A toothed belt moves the cup carrier in an ice cream kiosk. Jam, crumbs and drips fall from outlets above, and this part keeps them out of the belt.

Datum: the left end, rear edge and top face of the carrier's bed; x right, y back, z up.

- The belt has two runs, at y -26 and -46, and its pulleys reach z 19.5. It must be covered from x 185, where the first outlet is, to the bed's right end at x 745.
- A moving plate reaches back to y -38 at z 28 to 34. A column rises from it, up to y -52. Both travel past and must not touch.
- The bed has M4 threads at x 205, 425 and 645, y -9.
- A drip tray stands behind: front wall at y 11 to 12, rim at z 22. Spills should run into it.
- Outlets end far above, at y 3 to 68.
- Wiped daily with food-safe cleaner; 200 a year.

The height comes from the moving plate. It tops out at z 34, so I lay the cover's underside at z 38 and leave 4 mm. Three spacers on the bed's threads carry it from behind the belt, because the carrier needs the front side free.

The front edge is at y -49. That covers both belt runs and passes the column by 3 mm. There the sheet turns up 10 mm, so nothing rolls forward into the carrier. At the rear it turns down 12 mm at y 18, past the tray's front wall and 4 mm above its rim, so spills drip into the tray.

The two lips also stiffen a 1 mm sheet that spans 220 mm between screws. It is 570 mm long, in 304, laser-cut and folded, which stands the daily cleaner without a coating. The laser leaves square edges, and the front lip's points up where a hand wipes daily, so left square it could cut. I therefore have the flat blank brushed on both faces, which rounds all edges and corners by 0.3 mm before folding. The model notes this and draws them square.

The top is level, so sticky jam will lie there until it is wiped.

The model, in CadQuery:

```python
"""Belt cover, drawn from the kiosk's origin: the brief's datum lies at x 45, y 297, z 389.5, and the axes point the same way."""

import cadquery as cq

T = 1.5  # sheet that the bed stands on; the cover itself is 1 thick, and so is its bends' inside radius
CLEAR = {3: 3.4, 4: 4.5, 5: 5.5, 6: 6.6, 8: 9}
DECK = 380
BED_Z = DECK + T
BED_T = 8
BED_TOP = BED_Z + BED_T
COVER_X, COVER_Y, COVER_RISE, COVER_SCREWS = (220, 790), (248, 315), 38, [(x, 288) for x in (250, 470, 690)]


def make_belt_cover():
    (x0, x1), (y0, y1), z = COVER_X, COVER_Y, BED_TOP + COVER_RISE
    t = 1
    cover = (
        cq.Workplane("YZ", origin=(x0, 0, 0))
        .moveTo(y0, z + 10)
        .lineTo(y0, z + 2 * t)
        .tangentArcPoint((2 * t, -2 * t))
        .lineTo(y1 - t, z)
        .tangentArcPoint((t, -t))
        .lineTo(y1, z - 12)
        .lineTo(y1 + t, z - 12)
        .lineTo(y1 + t, z - t)
        .tangentArcPoint((-2 * t, 2 * t))
        .lineTo(y0 + 2 * t, z + t)
        .tangentArcPoint((-t, t))
        .lineTo(y0 + t, z + 10)
        .close()
        .extrude(x1 - x0)
    )
    screws = cq.Workplane("XY", origin=(0, 0, z)).pushPoints(COVER_SCREWS).circle(CLEAR[4] / 2).extrude(t)
    return cover.cut(screws)


result = make_belt_cover()
```
